The last joint of a robot arm shows its state by a green glow that trainees can see from any side, and this part is the lit end of its cover. Let z = 0 be the cover's flat rim, about 65.4 mm outside, with a mouth of 61 that narrows slightly downward. A ring-shaped board of green LEDs, 45 across, has its top at z = −2.9. In the centre sits a push button: stem 18.8, head 25 above, a 3 mm nut below. Three cover screws with 4.5 mm heads and 4.8 mm sealing washers under them, on a 54 mm circle at 45, 180 and 315°, must be reached from outside. Expect splashes and knocks; 600 a year.

It has to pass light and take knocks, so it is moulded in translucent polycarbonate, which spreads the single LEDs into a glow.

The top is a 2 mm plate ending at z = 3.5, with a 19 mm hole in which the button is clamped by its nut. Toward the outside it becomes a solid rim, some 4 mm wide, that stands on the cover. Light leaves by that rim as well as the top, so it is seen from the side.

A spigot 2 mm deep and 60.8 across centres it in the 61 mm mouth, and with the rim's foot gives the glue two faces. Three 5 mm holes let the cover's screws and a key through; rubber plugs must close them afterwards, or splashes get in to the LED board. The mould parts at the rim's foot, the walls taper slightly both ways from there, and a 3 mm radius softens the outer edge.

The part in FreeCAD (millimetres):

```python
"""Light ring. Here z = 0 is the axis of the joint's side port; the cover's rim, z = 0 in the brief, lies at z = 61.5."""

import math

import FreeCAD as App
import Part
from FreeCAD import Vector


class Size:
    """One size of joint. Its z runs from the output toward the cap, and its side port points along +x."""

    def __init__(self, r, bulge, tip, neck, top, cap_circle, cap_angles):
        self.r = r  # radius at mouth and port
        self.bulge = bulge  # radius level with the port's axis
        self.tip = tip  # radius at the top of the cap
        self.neck = neck  # port's axis to the mouth
        self.top = top  # port's axis to the top of the cap
        self.cap_circle = cap_circle
        self.cap_angles = cap_angles


SMALL = Size(r=34.5, bulge=35, tip=33.4, neck=65.5, top=48.5, cap_circle=54, cap_angles=(45, 180, 315))
WELL_D = 5
LAMP_TOP = 65
LAMP_T = 3.5
LAMP_SEAT = 61
LAMP_BUTTON = (19, 25)


def polar(r, angle):
    return r * math.cos(math.radians(angle)), r * math.sin(math.radians(angle))


def on_circle(d, angles):
    return [polar(d / 2, a) for a in angles]


def skin_radius(s, z):
    """The barrel is one arc through mouth, bulge and tip."""
    arc = Part.Circle(Vector(s.r, -s.neck, 0), Vector(s.bulge, 0, 0), Vector(s.tip, s.top, 0))
    return arc.Center.x + math.sqrt(arc.Radius**2 - (z - arc.Center.y) ** 2)


def cap_points(s):
    return on_circle(s.cap_circle, s.cap_angles)


def make_light_ring():
    foot, r = LAMP_TOP - LAMP_T, skin_radius(SMALL, LAMP_TOP - LAMP_T)
    bore, spigot = LAMP_BUTTON[0] / 2, LAMP_SEAT / 2 - 0.1
    points = [(bore, LAMP_TOP - 2), (spigot - 2, LAMP_TOP - 2), (spigot - 1.7, foot - 2), (spigot - 0.1, foot - 2), (spigot, foot), (r, foot), (r - 0.1, LAMP_TOP), (bore, LAMP_TOP)]
    # drawn on the -x side, where the well at 180 degrees removes the spigot's seam
    profile = Part.makePolygon([Vector(-x, 0, z) for x, z in points + points[:1]])
    ring = Part.Face(profile).revolve(Vector(0, 0, 0), Vector(0, 0, 1), 360)

    # round the outer edge of the top
    top_edges = [e for e in ring.Edges if abs(e.CenterOfMass.z - LAMP_TOP) < 0.01]
    ring = ring.makeFillet(3, [max(top_edges, key=lambda e: e.Length)])

    wells = [Part.makeCylinder(WELL_D / 2, LAMP_T + 4, Vector(x, y, foot - 3)) for x, y in cap_points(SMALL)]
    return ring.cut(wells)


result = make_light_ring()
Part.show(result)
```
